The user lifts a robot's sweeping roller out to clear hair, and the ball bearing at its free end must come along without being handled. This part carries that bearing and seats it in the robot.

Distances are along the axis, from the face toward the roller.
- Bearing: shielded 684, 9 mm outside, 4 mm wide, from 1 to 5 mm. Its inner ring and the shaft's end, flush with it at 5 mm, turn at 1,200 rpm and must touch nothing.
- Pocket in the robot: open below, 13.4 mm wide at its mouth 6.6 mm below the axis, narrowing evenly to 13.1 mm at its roof 6.6 mm above the axis. The part enters from below and then slides 6 mm along the axis.
- A removable guard supports it 6.6 mm below the axis and stops it endways at 7.1 mm.
- It must not turn. Load 15 N radial.
- 100,000 a year.

A square block cannot turn in a straight-sided pocket, so I need no key. At 13 mm it has nearly 0.2 mm a side at the bottom and, as the pocket narrows, about 0.08 mm at its upper corners, which still lets the user push it in and slide it by hand. The corners are rounded by 2 mm to help it find the pocket.

The block is 7 mm long, just short of the guard's stop. The bearing is bonded into a seat 9.08 mm across at its inner end and 5 mm deep. Bonding avoids a press fit that would squeeze such a small race. About 1.9 mm of ABS remains round it at the thinnest place, ample for 15 N.

Behind the bearing the seat steps down to 6.6 mm across for another 0.6 mm. The outer ring rests on that step, while inner ring and shaft end run free. The closed back keeps hair out from behind. Toward the roller the seat is open, and only the bearing's shield keeps hair from the balls. The piece leaves a simple mould that parts at its open face.

The part in CadQuery (millimetres):

```python
"""Bearing holder."""

from math import radians, tan
import cadquery as cq

DRAFT = 0.6
HOLDER = 13
HOLDER_Y = (-88, -81)

outline = cq.Sketch().rect(HOLDER, HOLDER).vertices().fillet(2)
block = cq.Workplane("XY").placeSketch(outline).extrude(HOLDER_Y[1] - HOLDER_Y[0], taper=DRAFT)

# seat of the shielded 684 bearing, 4 x 9 x 4
# drafted, 9.08 across at its inner end
seat = cq.Workplane(obj=cq.Solid.makeCone(9.08 / 2 + 5 * tan(radians(DRAFT)), 9.08 / 2, 5))
bore = cq.Workplane("XY").circle(6.6 / 2).extrude(5.6)

result = block.cut(seat).cut(bore)
```
